Between the first and second reduction stages of a sealed actuator gearbox, this pinion turns on a fixed, hardened 3 mm pin at up to 1,870 rpm. It drives a 36-tooth steel wheel at 3:1 on 14.4 mm centres; that wheel has module 0.6, 20° pressure angle and −0.35 profile shift.

Measured from the pinion's front end, a plastic wheel 4.5 mm wide is fixed round it from 0 to 4.5 mm and brings in the torque. The driven wheel spans 4.9 to 8.9 mm, and the pinion runs between two shims, whose faces stand at 0 and 10.6 mm. Torque is 0.15 N m at rated load and 0.23 N m at most, and the plastic wheel's teeth add up to 25 N of tangential force. The gearbox gets grease once, for ten years at four short runs a day. Production is 20,000 a year.

Running for ten years on one greasing suggests a part that brings its own oil. Sintered steel does: its pores are filled with oil, so the pinion is its own bearing on the pin and needs no bush.

One tooth section runs the full 10.4 mm, so it presses straight from a die, and the teeth under the plastic wheel serve as a spline. The length leaves 0.2 mm of end play. Twelve teeth at 20° need a shift of about 0.30 to escape undercut; I use 0.35.

The driving tooth force is at most 0.23/0.0036 = 64 N tangentially, or 64/cos 20° = 68 N square to the flank. Even adding the plastic wheel's 25/cos 20° = 27 N directly, the pin sees only 95/(3 × 10.4) = 3.0 MPa. The part is hardened for its teeth, and the bore is finished to 3.03 mm, which leaves 1.5 mm of wall under the roots.

The part in CadQuery (millimetres):

```python
"""First pinion. Its pores hold oil, so it is its own bearing on the hardened pin."""

import math
import cadquery as cq


def polar(radius, angle, about=(0, 0)):
    return about[0] + radius * math.cos(math.radians(angle)), about[1] + radius * math.sin(math.radians(angle))


PINION_TEETH = 12
SHIFT = 0.35
BACKLASH = 0.05
PRESSURE_ANGLE = 20
MODULES = (0.5, 0.6, 0.7)
FIRST_PINION = 10.4
FIRST_BORE = 3.03


def gear_outline(module, teeth):
    """Involute teeth with round roots, one of them on +X. Pinions are shifted out and wheels in by the same amount."""
    shift = SHIFT if teeth == PINION_TEETH else -SHIFT
    pitch, alpha = module * teeth / 2, math.radians(PRESSURE_ANGLE)
    base, tip, root = pitch * math.cos(alpha), pitch + module * (1 + shift), pitch - module * (1.25 - shift)

    def half_angle(r):
        a = math.acos(base / r)
        thick = module * (math.pi / 2 + 2 * shift * math.tan(alpha)) - BACKLASH
        return math.degrees(thick / (2 * pitch) + math.tan(alpha) - alpha - math.tan(a) + a)

    middle, step = base + 0.4 * (tip - base), 360 / teeth
    outline = cq.Workplane("XY").moveTo(*polar(base, -half_angle(base)))
    for turn in (k * step for k in range(teeth)):
        outline = (
            outline
            .threePointArc(polar(middle, turn - half_angle(middle)), polar(tip, turn - half_angle(tip)))
            .threePointArc(polar(tip, turn), polar(tip, turn + half_angle(tip)))
            .threePointArc(polar(middle, turn + half_angle(middle)), polar(base, turn + half_angle(base)))
            .threePointArc(polar(root, turn + step / 2), polar(base, turn + step - half_angle(base)))
        )
    return outline.close()


bore = cq.Workplane("XY").circle(FIRST_BORE / 2).extrude(FIRST_PINION)

result = gear_outline(MODULES[1], PINION_TEETH).extrude(FIRST_PINION).cut(bore)
```
